- Job: turned by hand, it drives a slit collet into a conical hub, so that the hub grips a stand rod.
- Datum: plane of the hub's mouth, on the rod's axis.
- Hub: outside thread M32 x 1.5, 8 mm long from the mouth. Its cone is 27.5 mm wide at the mouth and narrows by 14.5 degrees a side.
- Collet: its base starts level with the mouth and is 27 mm across, with a rim 2 mm wide round two pockets. It must go in by at least 2 mm.
- Rod: up to 12.7 mm, passes right through.
- Room: a beam crosses 18 mm behind the mouth; the clamp may be 45 mm thick at most.
- Load: 1.5 N m from bare, perhaps wet, fingers, which gives about 200 N of thrust.
- Taken off for rinsing; dilute acid, alkali and ethanol.
- 20,000 a year.

The collet's base sinks below the mouth as it closes, so a flat lid would land on the hub and stop pushing. Inside the cap I put a thrust ring 4.5 mm high. It is 25 mm across, drafted to 24.8 mm at its end, and so still clears the cone, which is 25.2 mm wide at that depth. Its face overlaps the collet's rim.

The cap is polypropylene, injection moulded and parted at its rim, with an unscrewing core that forms thread and ring together. Wall and end plate are both about 2.5 mm, so it cools evenly. The thread is 12 mm deep: when the ring meets the collet, five turns are engaged.

Outside it is 37 mm, with twelve rounded ribs that bring it to 38.8 mm, inside the 45 mm. At that radius 1.5 N m takes about 77 N at the fingers, hence the ribs. They run along the draw. The rod's hole is 14 mm.

The part in OpenSCAD (millimetres):

```openscad
// Hub cap, end plate up. z = 0 is the plane of its rim, on the rod's axis;
// the hub's mouth is at z = 7.5 when the thrust ring meets the collet.

$fn = 96;

DRAFT = 1;
LEAD_IN = 0.5;
BLEND = 0.8;
HUB_D = 32;
CAP_D = 37;
CAP_L = 14.5;
CAP_HOLE = 14;
CAP_EDGE = 1;
CAP_RIBS = 12;
CAP_RIB_D = 3;
CAP_RIB_L = 12.5;
CAP_RIB_H = 0.9;
CAP_PLATE = 2.5;
THRUST_D = 25;
THRUST_WALL = 1.9;
THRUST_L = 4.5;
CAP_RIB_R = CAP_D / 2 + CAP_RIB_H - CAP_RIB_D / 2;

ceiling = CAP_L - CAP_PLATE;
eps = 0.01;

// A round boss that narrows by its draft and has a rounded end.
module pin(d, length, draft, edge) {
    steps = 24;
    cz = length - edge;
    cx = d / 2 - cz * tan(draft) - edge / cos(draft);
    rotate_extrude()
        polygon(concat(
            [[0, 0], [d / 2, 0]],
            [for (i = [0 : steps])
                let (a = draft + (90 - draft) * i / steps)
                [cx + edge * cos(a), cz + edge * sin(a)]],
            [[0, length]]
        ));
}

// A grip rib with a rounded end.
module rib(d, length) {
    pin(d, length, DRAFT, d / 4);
}

// Half section of the thrust ring, which hangs from the ceiling.
module thrust_section() {
    outer = THRUST_D / 2;
    inner = outer - THRUST_WALL;
    taper = THRUST_L * tan(DRAFT);
    polygon([
        [inner, ceiling + eps],
        [inner, ceiling],
        [inner + taper, ceiling - THRUST_L],
        [outer - taper, ceiling - THRUST_L],
        [outer, ceiling],
        [outer, ceiling + eps]
    ]);
}

// Half section of the hub's bore around the thrust ring, blended at the ceiling.
module bore_section() {
    intersection() {
        translate([0, -eps])
            square([HUB_D, CAP_L]);
        offset(r = BLEND) offset(delta = -BLEND)
            difference() {
                translate([-HUB_D / 2, -CAP_L])
                    square([HUB_D, CAP_L + ceiling]);
                thrust_section();
            }
    }
}

// Half section of the lead-in at the mouth of the bore.
module mouth_section() {
    r = HUB_D / 2;
    polygon([
        [0, -eps],
        [r + LEAD_IN + eps, -eps],
        [r, LEAD_IN],
        [0, LEAD_IN]
    ]);
}

// Half section of the hole through the plate, chamfered at both ends.
module hole_section() {
    r = CAP_HOLE / 2;
    polygon([
        [0, ceiling - eps],
        [r + LEAD_IN + eps, ceiling - eps],
        [r, ceiling + LEAD_IN],
        [r, CAP_L - LEAD_IN],
        [r + LEAD_IN + eps, CAP_L + eps],
        [0, CAP_L + eps]
    ]);
}

module cap() {
    difference() {
        union() {
            pin(CAP_D, CAP_L, DRAFT, CAP_EDGE);
            for (i = [0 : CAP_RIBS - 1])
                rotate([0, 0, (i + 0.5) * 360 / CAP_RIBS])
                    translate([CAP_RIB_R, 0, 0])
                        rib(CAP_RIB_D, CAP_RIB_L);
        }
        rotate_extrude()
            union() {
                bore_section();
                mouth_section();
                hole_section();
            }
    }
}

cap();
```
